This piece joins two legs of a shower stool along its wide side and holds up the middle of the seat's front or rear rail. Measure from mid-length, on the joint axis.

The teak legs are 44 wide and present upright faces at x = ±181, flat over the middle 20 between edges rounded to 12 mm, and ending 23.5 below the axis, where a cove begins. Each has an upright, round-ended mortise 30 x 10, 33 deep, with a 2 mm lead-in at 45 degrees. The leg tops are 23.5 above the axis, and the seat rail rests at that height at x = 0. Pegs in 6 mm holes cross the joints at x = ±199, on the axis. Corner blocks are fixed to the inner face by 4 mm wood screws at x = ±157, 10 above and below the axis, reaching 18 deep.

The worst load is 1,500 N down at the middle. If the legs hold the ends rigidly, each joint takes 68 N m. Keep everything higher than 80 below the axis, so that feet pass under. It gets wet every day. Yearly need: 4,000.

Bending at mid-span is the easier load. In teak 22 mm thick and 47 mm high, 1,500 N over the 362 mm between the legs gives 1,500 x 362 / 4 / 8,100 mm³ = 17 MPa, against about 80 MPa for wet teak. The top edge is level with the leg tops, so the rail rests directly on it.

The joints are worked harder. The tenons are 29.8 x 9.8 mm and 32 mm long, with about 1,190 mm³, so 68 N m gives 57 MPa before the shoulders help. The peg hole lies on the axis, where it takes away almost no strength.

The apron is crosscut from moulded strip and tenoned lying flat on a router, which suits the round-edged tenon. A 2 mm fillet at its root fits inside the mortise's lead-in. The 2.8 mm screw pilots are 18 mm deep and stay hidden from the outer face.

The part in FreeCAD (millimetres):

```python
"""Long apron."""

from math import radians, tan

import FreeCAD as App
import Part
from FreeCAD import Vector

SEAT_W = 500
EASE_R = 1
OVERHANG = 4
LEG = 44
HEAD_W = 65
APRON_H, APRON_T = 47, 22
APRON_TENON = (30, 10, 32)  # wide, thick, long
PLAY = 0.2
ROOT_R = 2
PEG_HOLE = 6
PEG_INSET = 18
SCREW_L = 30
PILOT = 2.8
SCREW_AT, SCREW_GRIP = 56, 12  # from the frame's corner, and block under the head
SCREW_PITCH = 20  # two in each end of a block, one above the other
LEG_X = (SEAT_W - LEG) / 2 - OVERHANG
HEAD_X = HEAD_W - LEG / 2
LONG_L = 2 * (LEG_X - HEAD_X)
INNER_X = LEG_X - APRON_T / 2
BLOCK_PILOT_L = SCREW_L - SCREW_GRIP


def drilled(d, depth):
    """A blind hole down from z = 0, with the drill's point."""
    point = d / 2 / tan(radians(59))
    shank = Part.makeCylinder(d / 2, depth, Vector(0, 0, -depth))
    return shank.fuse(Part.makeCone(0, d / 2, point, Vector(0, 0, -depth - point)))


def pilots(x, z):
    """Where the block screws enter an apron's +y face."""
    return [
        App.Placement(
            Vector(end * x, APRON_T / 2, z + way * SCREW_PITCH / 2),
            App.Rotation(Vector(1, 0, 0), -90),
        )
        for end in (-1, 1)
        for way in (-1, 1)
    ]


def apron(length, height, size):
    """Along x, the axis of its tenons."""
    wide, thick, long = size
    x = -length / 2 - long
    r = (thick - PLAY) / 2
    top = (wide - PLAY) / 2
    z = top - r
    slot = Part.Wire([
        Part.LineSegment(Vector(x, r, -z), Vector(x, r, z)).toShape(),
        Part.Arc(Vector(x, r, z), Vector(x, 0, top), Vector(x, -r, z)).toShape(),
        Part.LineSegment(Vector(x, -r, z), Vector(x, -r, -z)).toShape(),
        Part.Arc(Vector(x, -r, -z), Vector(x, 0, -top), Vector(x, r, -z)).toShape(),
    ])
    tenons = Part.Face(slot).extrude(Vector(length + 2 * long, 0, 0))

    body = Part.makeBox(
        length, APRON_T, height, Vector(-length / 2, -APRON_T / 2, -height / 2)
    )
    along = [e for e in body.Edges if e.BoundBox.XLength > length / 2]
    body = body.makeFillet(EASE_R, along).fuse(tenons).removeSplitter()

    roots = App.BoundBox(
        -length / 2 - 1, -thick / 2, -wide / 2,
        length / 2 + 1, thick / 2, wide / 2,
    )
    return body.makeFillet(
        ROOT_R, [e for e in body.Edges if roots.isInside(e.CenterOfMass)]
    )


part = apron(LONG_L, APRON_H, APRON_TENON)

pilot = drilled(PILOT, BLOCK_PILOT_L)
for place in pilots(INNER_X - SCREW_AT, 0):
    hole = pilot.copy()
    hole.Placement = place
    part = part.cut(hole)

pegs = [
    Part.makeCylinder(
        PEG_HOLE / 2,
        APRON_T,
        Vector(end * (LONG_L / 2 + PEG_INSET), 0, 0),
        Vector(0, way, 0),
    )
    for end in (-1, 1)
    for way in (-1, 1)
]
for peg in pegs:
    part = part.cut(peg)

result = part
Part.show(result)
```
